- Top lid of a benchtop cytometer; users open it to change filters. 500 a year, indoors.
- Frame: x rearward, y left, z up from the bench, in mm.
- Covers a body of x ±215, y ±290, whose front right corner is set back 11 and rounded to 165. Its rim rests at z = 345; the top may reach 400.
- Swings 96.5° about an axis at x = 200, z = 330.
- Two hinge arms at y = ±215, with screws from below at x = 98 and 138.
- A flat liner, top face at z = 373, lies between arms and lid; its screws are at (-140, -180), (-175, 245), (-175, 50), (0, -245), (0, 250), (0, 0), (185, 0).
- Three magnets, 8 x 3, flush with the rim at x = -198, y = 0, 100, 200. Two of them pull 15 N together.
- The hinges hold 5 N m against closing.
- Opened with one hand at the front.

A large shell with a crowned top and many screw points suits moulding in PC-ABS. The wall is 3 mm and the sides lean 0.6° for release.

Inside, bosses come down to the liner at z = 373 for its seven screws and the arms' four. A rib runs through each pair of arm bosses to the rear wall, since the whole lid hangs on them. Two more ribs, 9 mm deep, stiffen the roof across its width.

With liner and arms the lid should ask about 3.7 N m, an estimate to be weighed, so the hinges' 5 N m hold it. The magnets sit in tubular posts with a ledge that sets them flush.

Behind the hinge axis the rim moves down as the lid opens, so it is relieved by 2 mm from x = 192 rearward. A finger tab 60 mm wide stands 9 mm out at the front. There, 424 mm from the axis, opening takes (3.7 + 6) / 0.424 = 23 N.

CAD program (CadQuery, mm):

```python
"""Lid."""

import math
import cadquery as cq

WIDTH, DEPTH, HEIGHT = 580, 430, 400
FRONT, REAR, RIGHT, LEFT = -DEPTH / 2, DEPTH / 2, -WIDTH / 2, WIDTH / 2
WALL = 3
DRAFT = math.tan(math.radians(0.6))  # draft of the sides and of the magnets' posts
STEEP = math.tan(math.radians(1.5))  # draft of the screw bosses
REAR_RADIUS, FRONT_RADIUS, BROW_RADIUS = 62, 30, 165
BROW_SETBACK, STEP_X, CREASE_X, STEP_RADIUS = 11, -13, 2, 8
LID_Z = 345
GLUE_GAP = 0.1
LID_CROWN, LID_EDGE, LID_DIP, LID_DIP_X = 17, 1.5, 7, (14, 44)  # the top dips toward the front right corner; measured along that corner's diagonal, from PROBE
LID_TAB_Y, LID_TAB_OUT, LID_TAB_THICK = (-68, -8), 9, 4
LID_RELIEF_X, LID_RELIEF = 192, 2
BOSS_D, PILOT_D = 7.5, 2.7  # for 3.5 mm thread-forming screws
MAGNET_SIZE, MAGNET_BOSS, MAGNET_LEDGE = (8, 3), 11.5, 0.8
LID_CATCHES, LID_SWITCH_AT = [(-198, 0), (-198, 200)], (-198, 100)  # two pairs of magnets draw the lid shut with 15 N
LID_LINER_Z, LID_LINER_THICK = 370, 3
LID_BOSSES = [(-140, -180), (-175, 245), (-175, 50), (0, -245), (0, 250), (0, 0), (185, 0)]  # the first stands under the dip
LID_RIBS = [(-90, (-150, 265)), (60, (-265, 265))]
HINGE_Y = 215
ARM_SCREWS_X = (98, 138)
PROBE_IN = 92
FAR = 400  # beyond every cover


def across(corner):
    """The twin of a plan point on the other side of the front right corner's diagonal."""
    return (corner[1] - RIGHT + FRONT, corner[0] - FRONT + RIGHT, *corner[2:])


def rectangle(x, y, radius=0):
    return [(x[0], y[0], radius), (x[1], y[0], radius), (x[1], y[1], radius), (x[0], y[1], radius)]


def span(size, middle=0):
    return (middle - size / 2, middle + size / 2)


def directions(corners):
    """Each corner with the unit vectors of the sides that lead into and out of it."""
    for before, corner, after in zip(corners[-1:] + corners, corners, corners[1:] + corners[:1]):
        way_in = cq.Vector(corner[0] - before[0], corner[1] - before[1], 0).normalized()
        way_out = cq.Vector(after[0] - corner[0], after[1] - corner[1], 0).normalized()
        yield corner, way_in, way_out


def inset(corners, by):
    """Anticlockwise corners (x, y, radius) moved inward; the arcs keep their centres."""
    moved = []
    for corner, way_in, way_out in directions(corners):
        shift = cq.Vector(0, 0, 1).cross(way_in + way_out) * (by / (1 + way_in.dot(way_out)))
        radius = corner[2] if len(corner) > 2 else 0
        moved.append((corner[0] + shift.x, corner[1] + shift.y, radius and radius - by * math.copysign(1, way_in.cross(way_out).z)))
    return moved


def outline(corners, workplane):
    """A closed wire through corners (x, y) or (x, y, radius)."""
    bends = []
    for corner, way_in, way_out in directions(corners):
        point = cq.Vector(corner[0], corner[1], 0)
        radius = corner[2] if len(corner) > 2 else 0
        if radius:
            half = way_in.getAngle(way_out) / 2
            setback = radius * math.tan(half)
            middle = point + (way_out - way_in).normalized() * (radius / math.cos(half) - radius)
            bends.append((point - way_in * setback, middle, point + way_out * setback))
        else:
            bends.append((point, None, point))
    wire = workplane.moveTo(bends[-1][2].x, bends[-1][2].y)
    for start, middle, end in bends:
        wire = wire.lineTo(start.x, start.y)
        if middle is not None:
            wire = wire.threePointArc((middle.x, middle.y), (end.x, end.y))
    return wire.close()


def level(z):
    return cq.Workplane("XY", origin=(0, 0, z))


def taper(corners, z, height, by):
    """A drafted extrusion from z that has moved inward by the given amount at its end."""
    return outline(corners, level(z)).extrude(height, taper=math.degrees(math.atan2(by, abs(height))))


def rods(points, z, d, length, end_d=None):
    """Cylinders, or cones that end at end_d, upward from each point."""
    if end_d is None:
        rod = cq.Solid.makeCylinder(d / 2, length)
    else:
        rod = cq.Solid.makeCone(d / 2, end_d / 2, length)
    return level(z).pushPoints(points).eachpoint(lambda loc: rod.moved(loc), True)


BROW_Y = RIGHT + BROW_SETBACK
BROW_CORNER = (FRONT + BROW_SETBACK, BROW_Y, BROW_RADIUS)
STEP = (STEP_X, BROW_Y, STEP_RADIUS)
BACK_CORNERS = [(REAR, RIGHT, REAR_RADIUS), (REAR, LEFT, REAR_RADIUS), (FRONT, LEFT, FRONT_RADIUS)]
SQUARE_PLAN = [(FRONT, RIGHT), *BACK_CORNERS]
PROBE = (FRONT + PROBE_IN, RIGHT + PROBE_IN)
BAY = cq.Plane(origin=(*PROBE, 0), xDir=(1, 1, 0), normal=(1, -1, 0))  # upright, along the corner's diagonal
ARM_HOLES = [(x, side * HINGE_Y) for side in (-1, 1) for x in ARM_SCREWS_X]
LID_MAGNETS = [*LID_CATCHES, LID_SWITCH_AT]


def lid_body(wall=0):
    """The lid before it is hollowed, or the room inside it."""
    run = 5  # the steps run on past the sides, so that the crown's round ends in them
    step_end = (STEP_X + run * (CREASE_X - STEP_X), BROW_Y - run * BROW_SETBACK, 30)
    crown = [BROW_CORNER, STEP, step_end, (FAR, step_end[1], 30), (FAR, FAR), (across(step_end)[0], FAR, 30), across(step_end), across(STEP)]
    stations = [(z, wall + (z - LID_Z) * DRAFT) for z in (LID_Z - wall, HEIGHT - wall)]
    (bottom, start), (top, end) = stations

    skirt = (
        taper(inset(SQUARE_PLAN, start), bottom, top - bottom + 0.1, end - start)
        .faces(">Z")
        .edges()
        .fillet(LID_EDGE)
    )

    dip = HEIGHT - LID_DIP - wall
    above = outline(
        [(-FAR, dip), (LID_DIP_X[0], dip, 110 + wall), (LID_DIP_X[1], top, 110 - wall), (FAR, top), (FAR, HEIGHT + 1), (-FAR, HEIGHT + 1)],
        cq.Workplane(BAY),
    ).extrude(1.5 * FAR, both=True)
    wires = [outline(inset(crown, by), level(z)).val() for z, by in stations]
    body = (
        cq.Workplane(obj=cq.Solid.makeLoft(wires, True))
        .cut(above)
        .faces()
        .filter(lambda face: abs(face.normalAt().z) < 0.5)
        .edges()
        .filter(lambda edge: edge.BoundingBox().zmin > dip - 1)
        .fillet(LID_CROWN - wall)
        .intersect(skirt)
    )
    if not wall:
        body = body.union(taper(rectangle((FRONT - LID_TAB_OUT, FRONT + 2), LID_TAB_Y, 1.5), LID_Z, LID_TAB_THICK, 0.1))
    return body


roof, foot = HEIGHT - WALL, LID_LINER_Z + LID_LINER_THICK
lid = lid_body().cut(lid_body(WALL))
lid = lid.cut(
    cq.Workplane("XY")
    .box(FAR - LID_RELIEF_X, 2 * FAR, LID_RELIEF, centered=(False, True, False))
    .translate((LID_RELIEF_X, 0, LID_Z))
)
for x, y in LID_RIBS:
    lid = lid.union(taper(rectangle(span(1.8, x), y), roof, -9, 0.2))
for y in span(2 * HINGE_Y):  # carry the arms' bosses
    lid = lid.union(taper(rectangle((LID_RIBS[-1][0], REAR - WALL / 2), span(1.8, y)), roof, foot - roof, 0.25))
for points, top in ((LID_BOSSES[:1], roof - LID_DIP), (LID_BOSSES[1:] + ARM_HOLES, roof)):
    lid = lid.union(rods(points, foot, BOSS_D, top - foot, BOSS_D + 2 * STEEP * (top - foot)))
    lid = lid.cut(rods(points, foot, PILOT_D + 0.1, top - foot - 1, PILOT_D - 0.4))
core, lean = MAGNET_SIZE[0] - 2 * MAGNET_LEDGE, 2 * DRAFT * (roof - LID_Z)
lid = lid.union(rods(LID_MAGNETS, LID_Z, MAGNET_BOSS - lean, roof - LID_Z, MAGNET_BOSS))
lid = lid.cut(rods(LID_MAGNETS, LID_Z, core, roof - LID_Z, core - lean))
lid = lid.cut(rods(LID_MAGNETS, LID_Z, MAGNET_SIZE[0] + GLUE_GAP, MAGNET_SIZE[1]))

result = lid
```
